The boom of a camera crane may dip 35 degrees, and then its underside must land on a rubber buffer. This part holds that buffer, 25 mm in diameter with an M6 stud 8 long, on the front of the fork's base. The base is a block 75 mm high with a flat front face and a flat top. Its face has two M6 threads on the middle line, 14 and 30 mm above its lower edge. The buffer's seat has its middle 181 mm above that edge and 10 mm behind the face, and leans 35 degrees forward. The base's top is free for only 24 mm behind the face. There a bearing's cap begins, which stands 10 mm above the top and doesn't turn with the fork, so the ear must clear it. If a 25 kg camera goes on before its weights, the buffer presses along its axis with 5.6 kN. One per crane, 20 a year.

The push goes down and back, over the base. Two M6 screws alone would have to carry 4.6 kN in shear, so the ear has a shoulder that reaches 23 mm over the base's top and stands on it, 1 mm clear of the bearing's cap. The force still tries to tip the ear backward about the shoulder's edge. The lower screw, 61 mm under that edge, then pulls with about 3 kN, which an M6 holds.

All of this lies in one plane, so the ear is laser-cut from 20 mm plate of 6061-T6, sloping seat included. Just above the shoulder the profile is 49 mm deep and takes 390 N m, or about 55 MPa with the direct load. It tapers to 26 mm, measured level, at the seat. The highest stress is just under the shoulder, where the ear is only 26 mm deep: the pull of the two screws bends it there with 280 N m, or about 125 MPa, roughly half the yield strength of 6061-T6. The two through holes and the M6 thread for the buffer are drilled in a jig, and the ear is anodised.

The part in CadQuery (millimetres):

```python
"""Front buffer ear."""

import math
import cadquery as cq

TILT_UP = 52
TILT_DOWN = 35
PIVOT_Z = 1915
BASE_X = 70
BASE_Z = 1515
BASE_H = 75
BUFFER_SEAT, BUFFER_XS, EAR_T = 145, {1: 13, -1: -10}, 26  # from the tilt axis to the face that carries a buffer, and from the fork base's rear and front to its middle
PITCH = {3: 0.5, 4: 0.7, 5: 0.8, 6: 1, 8: 1.25, 10: 1.5, 12: 1.75, 16: 2, 24: 3}
CLEAR = {3: 3.4, 4: 4.5, 5: 5.5, 6: 6.6, 8: 9, 10: 11, 12: 13.5}


def polar(r, angle):
    return r * math.cos(math.radians(angle)), r * math.sin(math.radians(angle))


def buffer_seat(end):
    """The middle of the face that the rear (1) or front (-1) tilt buffer stands on, from the fork base's lower end edge, and the way it looks."""
    nz, nx = polar(1, TILT_UP if end > 0 else TILT_DOWN)
    return (BUFFER_XS[end], 0, (-BUFFER_SEAT - nx * (BASE_X + BUFFER_XS[end])) / nz + PIVOT_Z - BASE_Z), (nx, 0, nz)


end = -1

(x, _, z), way = buffer_seat(end)
half = EAR_T / 2
rise = half * way[0] / way[2]
seat = [(x + half, z - rise), (x - half, z + rise)]

ear = (
    cq.Workplane("XZ")
    .polyline([(0, 4), (EAR_T, 4), (EAR_T, BASE_H + 10), *seat, (x - half, BASE_H), (0, BASE_H)])
    .close()
    .extrude(10, both=True)
    .edges(cq.selectors.NearestToPointSelector((EAR_T, 0, BASE_H + 10)))
    .fillet(20)
)

# Clearance holes toward the fork base
ear = (
    ear.copyWorkplane(cq.Workplane("YZ", origin=(EAR_T, 0, 0)))
    .pushPoints([(0, 14), (0, 30)])
    .hole(CLEAR[6], EAR_T)
)

# Blind M6 thread for the buffer, with the core drill's run-out under it
ear = (
    ear.copyWorkplane(cq.Workplane(cq.Plane(origin=(x, 0, z), xDir=(0, 1, 0), normal=way)))
    .pushPoints([(0, 0)])
    .cboreHole(round(6 - PITCH[6], 1), 6, 10, depth=10 + 2.5 * PITCH[6])
)

result = ear
```
